The body of a two-wheeled desktop robot joins two legs, a circuit board and a loudspeaker; 200 are needed a year. From the centre of its top face, in mm, with x along the axle and y rearward: the board lies on top, held by M3 screws from below at (±37.5, ±26.5), drops cables at (±19, ±8.5) through slots 4 x 12.5, and has a socket at (-44.6, 19.5) with two rows of soldered legs 8.6 apart; a display stands on M2.5 screws at (±13.5, -17.5) and hangs below the top in front of y = -22.8, 32 wide. Each leg, 5.5 thick with its outer face at x = ±47.5, has a tongue 50 wide from 17 to 2.4 below the top and M3 screws at y = ±18, 8.5 down, and can bring 1,400 N mm of bending; a hand puts 25 N on each board screw, and a speaker 28 across faces the table.

The piece is a shallow hollow beam with many seats, which at 200 a year suits filament printing in PETG. It prints with its top on the bed: the board's seat comes out flat and the walls rise without support.

Walls are 3 mm and the roof 2.4 mm, open below for the cables. Two windows, 18.6 × 32 mm, let the cables in. In front the outline narrows to y = -22.5, which clears the display; the corners stand out round the board screws. There, solid blocks have 6.2 mm bores for the screw heads and leave 4.5 mm to clamp.

Pockets 50.3 mm wide take the tongues. Behind each stands a 6 mm wall, deep enough for 4 mm inserts, which backs the tongue against bending. A ring of 28.3 mm bore seats the speaker. Two grooves, 1.4 mm deep, take the socket's legs. The beam is 12 mm deep in the middle and 17 mm at the legs.

The model, in FreeCAD:

```python
"""Chassis. Heights count up from the table, so the top face lies at z = 67; x and y are the brief's."""

import math
import FreeCAD as App
import Part
from FreeCAD import Vector

M3_CLEAR = 3.4
CHASSIS_W, CHASSIS_TOP = 95, 67
WAIST = (17.5, 22.5)
CORNER = (34.5, 33.5)
SIDE_Y, PLAN_R = 28, 4
BEAM_H, CHEEK_H, ARCH_W, ARCH_R, CHEEK_R = 12, 17, 56, 3, 2
CHASSIS_WALL = 3
CHASSIS_ROOF = 2.4
WINDOW_X, WINDOW_W, WINDOW_L = 26.2, 18.6, 32  # for the harnesses
POST_BLOCK, POST_BORE_D, POST_SEAT = 10, 6.2, 4.5  # round the board's M3 screws
BACKING_T, BACKING_Z, BACKING_EDGE = 6, 54, 1.5  # the wall that each leg is screwed to
SPEAKER_Z, SPEAKER_RING_WALL, SPEAKER_LEDGE, SPEAKER_PLAY, SPEAKER_TURN = 58.1, 1.8, 1.6, 0.3, 32
FOOT_BOSS_D, FOOT_BOSS_H = 8, 6
LEG_T = 5.5
TONGUE_W, TONGUE_PLAY = 50, 0.15  # play at each side and shoulder
LEG_SCREW_Y, LEG_SCREW_Z = 18, 58.5  # M3, from outside
LEG_SCREWS = [(y, LEG_SCREW_Z) for y in (-LEG_SCREW_Y, LEG_SCREW_Y)]
POST_X, POST_Y = 37.5, 26.5
POSTS = [(sx * POST_X, sy * POST_Y) for sy in (-1, 1) for sx in (-1, 1)]
MAIN_USB_AT = (-44.6, 19.5)
USB_LEG_PITCH, USB_SLOT_L, USB_SLOT_W, USB_SLOT_DEPTH = 8.6, 9.2, 1.8, 1.4  # two slots in the chassis take the data socket's soldered legs
FOOT_X = 13.5
FOOT_Y = -17.5
SPEAKER_D = 28
SPEAKER_RIM_H = 0.6
SPEAKER_SHEET = 0.5

X, Z = Vector(1, 0, 0), Vector(0, 0, 1)


def mirrored(corners):
    """A half outline and its image about the first axis."""
    return [*corners, *((a, -b, r) for a, b, r in reversed(corners))]


def outline(corners):
    """A face in XY with corners of (x, y, radius)."""
    points = [Vector(x, y, 0) for x, y, r in corners]
    bends = []
    for i, (x, y, r) in enumerate(corners):
        point = points[i]
        if not r:
            bends.append((point, None, point))
            continue
        back = (points[i - 1] - point).normalize()
        ahead = (points[(i + 1) % len(points)] - point).normalize()
        half_angle = back.getAngle(ahead) / 2
        reach = r / math.tan(half_angle)
        middle = point + (back + ahead).normalize() * (r / math.sin(half_angle) - r)
        bends.append((point + back * reach, middle, point + ahead * reach))
    edges = []
    for (start, middle, end), following in zip(bends, bends[1:] + bends[:1]):
        if middle is not None:
            edges.append(Part.Arc(start, middle, end).toShape())
        edges.append(Part.LineSegment(end, following[0]).toShape())
    return Part.Face(Part.Wire(edges))


def rounded_rectangle(x, y, width, length, r):
    """A rectangle centred on (x, y)."""
    w, l = width / 2, length / 2
    return outline([(x - w, y - l, r), (x + w, y - l, r), (x + w, y + l, r), (x - w, y + l, r)])


def upright(face):
    """Stands a section of (x, z) points up in the XZ plane."""
    return face.rotated(Vector(), X, 90)


def along_y(face, reach):
    """A section of (x, z) points, extruded both ways."""
    return upright(face).translated(Vector(0, -reach, 0)).extrude(Vector(0, 2 * reach, 0))


def both_sides(shapes):
    return [*shapes, *(shape.mirror(Vector(), X) for shape in shapes)]


def chassis_plan():
    side = mirrored([(*WAIST, PLAN_R), (*CORNER, PLAN_R), (CHASSIS_W / 2, SIDE_Y, 0)])
    return outline([*side, *((-x, -y, r) for x, y, r in side)])


low, roof = CHASSIS_TOP - CHEEK_H, CHASSIS_TOP - CHASSIS_ROOF
seat_r, ledge = (SPEAKER_D + SPEAKER_PLAY) / 2, SPEAKER_Z + SPEAKER_RIM_H + SPEAKER_SHEET
back, front = CHASSIS_W / 2 - LEG_T, CHASSIS_W / 2 - LEG_T - BACKING_T

chassis = chassis_plan().extrude(Z * CHEEK_H).translated(Z * low)

# Room, open below, for the harnesses
room_h = roof - low
room = chassis_plan().makeOffset2D(-CHASSIS_WALL, join=2).extrude(Z * room_h)
room = room.common(Part.makeBox(2 * back, CHASSIS_W, room_h, Vector(-back, -CHASSIS_W / 2, 0)))
room = room.cut([
    rounded_rectangle(
        x + math.copysign(POST_BLOCK / 2, x), y + math.copysign(POST_BLOCK / 2, y),
        2 * POST_BLOCK, 2 * POST_BLOCK, POST_BLOCK / 2 - 1,
    ).extrude(Z * room_h)
    for x, y in POSTS
])
chassis = chassis.cut(room.translated(Z * low))

# Arch
half = [
    (ARCH_W / 2, CHASSIS_TOP - BEAM_H, ARCH_R - 0.1),
    (ARCH_W / 2, low, CHEEK_R),
    (ARCH_W / 2 + 2 * CHEEK_R, low, 0),
    (ARCH_W / 2 + 2 * CHEEK_R, low - 1, 0),
]
arch = outline([*half, *((-x, z, r) for x, z, r in reversed(half))])
chassis = chassis.cut(along_y(arch, CHASSIS_W / 2))

# The walls behind the legs' tongues
backing = outline([
    (back, BACKING_Z, 0),
    (back, roof, 0),
    (front, roof, 0),
    (front, BACKING_Z + BACKING_EDGE, 0),
    (front + BACKING_EDGE, BACKING_Z, 0),
])
chassis = chassis.fuse(both_sides([along_y(backing, POST_Y)])).removeSplitter()

# Pockets for the tongues
pocket_w = TONGUE_W + 2 * TONGUE_PLAY
pocket = Part.makeBox(LEG_T, pocket_w, roof - low, Vector(back, -pocket_w / 2, low))
chassis = chassis.cut(both_sides([pocket]))

# For M3 inserts
inserts = [Part.makeCylinder(4 / 2, LEG_T + BACKING_T, Vector(front, y, z), X) for y, z in LEG_SCREWS]
chassis = chassis.cut(both_sides(inserts))

# Seat of the loudspeaker, with a notch for its leads
seat = upright(outline([
    (seat_r, SPEAKER_Z, 0),
    (seat_r + SPEAKER_RING_WALL, SPEAKER_Z, 0),
    (seat_r + SPEAKER_RING_WALL, roof, 0),
    (seat_r - SPEAKER_LEDGE, roof, 0),
    (seat_r - SPEAKER_LEDGE, ledge, 0),
    (seat_r, ledge, 0),
])).revolve(Vector(), Z, 360)
notch = Part.makeBox(4 * SPEAKER_RING_WALL, 5, roof - SPEAKER_Z, Vector(seat_r - 2 * SPEAKER_RING_WALL, -5 / 2, SPEAKER_Z))
seat = seat.cut(notch).rotated(Vector(), Z, SPEAKER_TURN)

# For the display's M2.5 inserts
feet = [Vector(x, FOOT_Y, CHASSIS_TOP - FOOT_BOSS_H) for x in (-FOOT_X, FOOT_X)]
bosses = [Part.makeCylinder(FOOT_BOSS_D / 2, FOOT_BOSS_H, foot) for foot in feet]
chassis = chassis.fuse([seat, *bosses]).removeSplitter()
chassis = chassis.cut([Part.makeCylinder(3.5 / 2, FOOT_BOSS_H, foot) for foot in feet])

# Windows
chassis = chassis.cut([
    rounded_rectangle(x, 0, WINDOW_W, WINDOW_L, 2).translated(Z * roof).extrude(Z * CHASSIS_ROOF)
    for x in (-WINDOW_X, WINDOW_X)
])

# Slots of the data socket, open at the chassis's side
slots = []
for y in (MAIN_USB_AT[1] - USB_LEG_PITCH / 2, MAIN_USB_AT[1] + USB_LEG_PITCH / 2):
    r = USB_SLOT_W / 2
    outer, inner = MAIN_USB_AT[0] - USB_SLOT_L / 2, MAIN_USB_AT[0] + USB_SLOT_L / 2 - r
    start, end = Vector(inner, y - r, CHASSIS_TOP), Vector(inner, y + r, CHASSIS_TOP)
    arc = Part.Arc(start, Vector(inner + r, y, CHASSIS_TOP), end).toShape()
    lines = Part.makePolygon([end, Vector(outer, y + r, CHASSIS_TOP), Vector(outer, y - r, CHASSIS_TOP), start])
    slots.append(Part.Face(Part.Wire([arc, *lines.Edges])).extrude(Z * -USB_SLOT_DEPTH))
chassis = chassis.cut(slots)

# Posts
chassis = chassis.cut([Part.makeCylinder(M3_CLEAR / 2, CHEEK_H, Vector(x, y, low)) for x, y in POSTS])
chassis = chassis.cut([Part.makeCylinder(POST_BORE_D / 2, CHEEK_H - POST_SEAT, Vector(x, y, low)) for x, y in POSTS])

result = chassis.removeSplitter()
Part.show(result)
```
